Two fingers of an adult hand pull on this piece while the thumb pushes a button towards it, as on a syringe, to open a hand-held claw. All sizes run from its joint with the claw's body. There it meets a flange 59 mm across with four M3 screws at 23 mm radius, on the diagonals of a square funnel that is 22.3 mm wide at the joint and narrows at 45°. The funnel must centre the piece and stop it turning. A 15 mm square bar slides through along the axis, in line with the funnel, and the 27 mm button on its end must stop 35.6 mm behind the joint. The thumb may push with 150 N, so each finger bears 75 N. It is used in dry rooms, and 30 are made a year.

The hand needs a ledge on each side and room in front of it. I give it two wings, 59 mm over both, 21.5 mm wide and 11 mm thick, which leave almost 22 mm to the flange. Scooped ribs lead each finger from the wing into the neck.

It is printed in PLA on the back of the wings, so a finger's pull bends them along the layers: 75 N × 16 mm / 434 mm³ is under 3 MPa, even at a wing's end. Only the 2.8 mm flange needs support from below.

The neck is 27 mm across, as wide as the button that lands behind it. Round the 15.5 mm square bore it keeps 2.5 mm of wall at the corners. On top, a 22 mm square spigot with 45° flanks, 1.6 mm high, enters the funnel and sets both position and angle, so the screws only clamp.

CAD program (FreeCAD, mm):

```python
"""Grip. Z runs along the bar toward the claw's body; the joint with the body is at Z = -9.4 (SEAM), not at zero."""

import math

import FreeCAD as App
import Part
from FreeCAD import Vector

FINGERS = 4
QUARTERS = [k * 360 / FINGERS for k in range(FINGERS)]
DIAGONALS = [angle + 180 / FINGERS for angle in QUARTERS]
EDGE = 0.5  # broken edges and lead-ins
CLEAR_HOLE = 3.4  # ISO 273, medium
PLUNGER = 15
SLIDE_PLAY = 0.25  # each side
BORE = PLUNGER + 2 * SLIDE_PLAY
FLANGE_D, FLANGE_FACE = 59, -6
BODY_FLANGE_T, GRIP_FLANGE_T = 3.4, 2.8
SEAM = FLANGE_FACE - BODY_FLANGE_T
BOLT_R = 23
SPIGOT_BASE, SPIGOT_H = 22, 1.6  # square, with flanks at 45 degrees
GRIP_BACK, NECK_D, NECK_BLEND = -45, 27, 2
WING_SPAN, WING_W, WING_T = 59, 21.5, 11
WING_CORNER, WING_ROUND, WING_EDGE = 2.5, 2, 1
RIB_W, RIB_HEIGHT, RIB_FOOT_R, RIB_REACH, RIB_SCOOP, RIB_ROUND = 14, 11, 11, 25, 20, 2


def end_face(shape, end):
    """The lowest (0) or highest (-1) face."""
    return sorted(shape.Faces, key=lambda face: face.CenterOfMass.z)[end]


def mouth(shape, end):
    face = end_face(shape, end)
    return [edge for wire in face.Wires if not wire.isSame(face.OuterWire) for edge in wire.Edges]


def circles(shape, diameter):
    return [
        edge
        for edge in shape.Edges
        if isinstance(edge.Curve, Part.Circle) and math.isclose(edge.Curve.Radius, diameter / 2, abs_tol=1e-6)
    ]


def square(side, z):
    h = side / 2
    return Part.makePolygon([Vector(-h, -h, z), Vector(h, -h, z), Vector(h, h, z), Vector(-h, h, z), Vector(-h, -h, z)])


wing_front = GRIP_BACK + WING_T
rib_foot = Vector(RIB_FOOT_R, -RIB_W / 2, wing_front + RIB_HEIGHT)
rib_end = Vector(RIB_REACH, -RIB_W / 2, wing_front)

# wings, blended into the neck
grip = Part.makeBox(WING_SPAN, WING_W, WING_T, Vector(-WING_SPAN / 2, -WING_W / 2, GRIP_BACK))
grip = grip.makeFillet(WING_CORNER, [edge for edge in grip.Edges if edge.BoundBox.ZLength > WING_T / 2])
grip = grip.makeFillet(WING_ROUND, end_face(grip, -1).Edges)
neck = Part.makeCylinder(NECK_D / 2, SEAM - GRIP_BACK, Vector(0, 0, GRIP_BACK))
grip = grip.fuse(neck).removeSplitter()
neck_foot = [edge for edge in circles(grip, NECK_D) if abs(edge.CenterOfMass.z - wing_front) < 1e-4]
grip = grip.makeFillet(NECK_BLEND, neck_foot)
grip = grip.makeChamfer(WING_EDGE, end_face(grip, 0).Edges)

# scooped ribs, on which two fingers pull
chord = rib_foot - rib_end
inward = chord.cross(Vector(0, 1, 0))
inward.normalize()
sagitta = RIB_SCOOP - math.sqrt(RIB_SCOOP**2 - (chord.Length / 2) ** 2)
scoop = Part.Arc(rib_end, (rib_end + rib_foot) * 0.5 + inward * sagitta, rib_foot)
sides = Part.makePolygon([
    rib_foot,
    Vector(RIB_FOOT_R, -RIB_W / 2, GRIP_BACK),
    Vector(RIB_REACH, -RIB_W / 2, GRIP_BACK),
    rib_end,
])
rib = Part.Face(Part.Wire([scoop.toShape()] + sides.Edges)).extrude(Vector(0, RIB_W, 0))
rib = rib.makeFillet(RIB_ROUND, circles(rib, 2 * RIB_SCOOP))
grip = grip.fuse([rib, rib.mirror(Vector(0, 0, 0), Vector(1, 0, 0))]).removeSplitter()

# flange
flange = Part.makeCylinder(FLANGE_D / 2, GRIP_FLANGE_T, Vector(0, 0, SEAM - GRIP_FLANGE_T))
for angle in DIAGONALS:
    a = math.radians(angle)
    base = Vector(BOLT_R * math.cos(a), BOLT_R * math.sin(a), SEAM - GRIP_FLANGE_T - 1)
    flange = flange.cut(Part.makeCylinder(CLEAR_HOLE / 2, GRIP_FLANGE_T + 2, base))

# spigot, which centres and clocks the grip in the body
spigot = Part.makeLoft([square(SPIGOT_BASE, SEAM), square(SPIGOT_BASE - 2 * SPIGOT_H, SEAM + SPIGOT_H)], True, True)
grip = grip.fuse([flange, spigot]).removeSplitter()

# square guide for the plunger
guide = Part.makeBox(BORE, BORE, SEAM + SPIGOT_H - GRIP_BACK + 2, Vector(-BORE / 2, -BORE / 2, GRIP_BACK - 1))
grip = grip.cut(guide).removeSplitter()
grip = grip.makeChamfer(EDGE, mouth(grip, 0) + mouth(grip, -1))

result = grip
Part.show(result)
```
